This is the left side of a portable console's case, 300 a year, with as many of the opposite hand; it closes the side between two corner posts 279.9 mm apart and carries up to half of the 5 kg base, 25 N. Measured inward from the outer face and up from the case's underside, the 2.5 mm floor sheet ends 10 mm in, with holes for M3 screws 15 mm in, at the middle and 100 mm either side; the posts' flanks lie 2.5 mm in and start 7.5 mm up; and the deck's rim, flush with the outer face, rests at 58.5 mm, the edge below it 2.75 mm in, with M3 threads 53.5 mm up, at 129 and 9 mm in front of the middle and 97 behind. M3 screws for the rubber corners also pass into the posts, 13.5 mm up and 130.25 mm either side of the middle.

The wall must meet the floor, the deck and two posts along a constant section, so I extrude it in 6063-T6 and saw it to 279.5 mm. Turned end for end, the same profile makes the opposite wall, and one die serves both.

The upright is 2.5 mm thick, which brings it against the posts, and 58.5 mm high, so the deck rests on it. At the bottom it turns in 9.8 mm, level with the floor sheet and 0.2 mm short of it. From there a ledge 4.5 mm thick reaches over the floor to 20 mm in. The floor screws go up into it with nine turns of M3 thread, where the 2.5 mm wall would give five. Its top is at 7 mm, 0.5 below the posts.

The three deck screws are countersunk, so the side stays flat. The corner screws get plain 3.4 mm holes. A fine line, 0.5 mm deep, runs along the outside.

CAD program (CadQuery, mm):

```python
"""Left wall, in its place in the console: x = 0 is the console's middle, 216.5 mm in from the outer face, and z = 0 is 4 mm below the case's underside."""

import cadquery as cq

WIDTH, DEPTH, CORNER, WALL = 433, 299.5, 10, 2.5
SIDE, REAR = WIDTH / 2, DEPTH / 2
FOOT = 4
TOP = 65
FLOOR = FOOT + WALL
WALL_TOP = TOP - WALL
FIT = 0.2
SCREW_Z = 57.5
SIDE_SCREWS = (-129, -9, 97)
LINE_Z, LEDGE, LEDGE_TOP = 38, 20, 11
FLOOR_SCREWS = [(-(SIDE - 15), y) for y in (-100, 0, 100)]
BUMPER_SCREW = 19.5
BUMPER_Z = 17.5
CLEAR_3 = 3.4
SINK_3 = 6.72


def side_section(side):
    step = CORNER - FIT
    points = [(0, FOOT), (step, FOOT), (step, FLOOR), (LEDGE, FLOOR), (LEDGE, LEDGE_TOP), (step - WALL, LEDGE_TOP), (step - WALL, FLOOR),
              (WALL, FLOOR), (WALL, WALL_TOP), (0, WALL_TOP), (0, LINE_Z + 0.5), (0.5, LINE_Z), (0, LINE_Z - 0.5)]
    return [(side * (SIDE - a), z) for a, z in points]


side = -1

# The outer face, looking left: local x is up, local y is along the wall
outside = cq.Workplane("ZY", origin=(side * SIDE, 0, 0))
ledge = cq.Workplane("XY", origin=(0, 0, LEDGE_TOP))

result = (
    cq.Workplane("XZ")
    .polyline(side_section(side))
    .close()
    .extrude(REAR - CORNER, both=True)
    .copyWorkplane(outside)
    .pushPoints([(SCREW_Z, y) for y in SIDE_SCREWS])
    .cskHole(CLEAR_3, SINK_3, 90)
    .copyWorkplane(outside)
    .pushPoints([(BUMPER_Z, s * (REAR - BUMPER_SCREW)) for s in (-1, 1)])
    .hole(CLEAR_3)
    .copyWorkplane(ledge)
    .pushPoints(FLOOR_SCREWS)
    .hole(3)  # M3
)
```
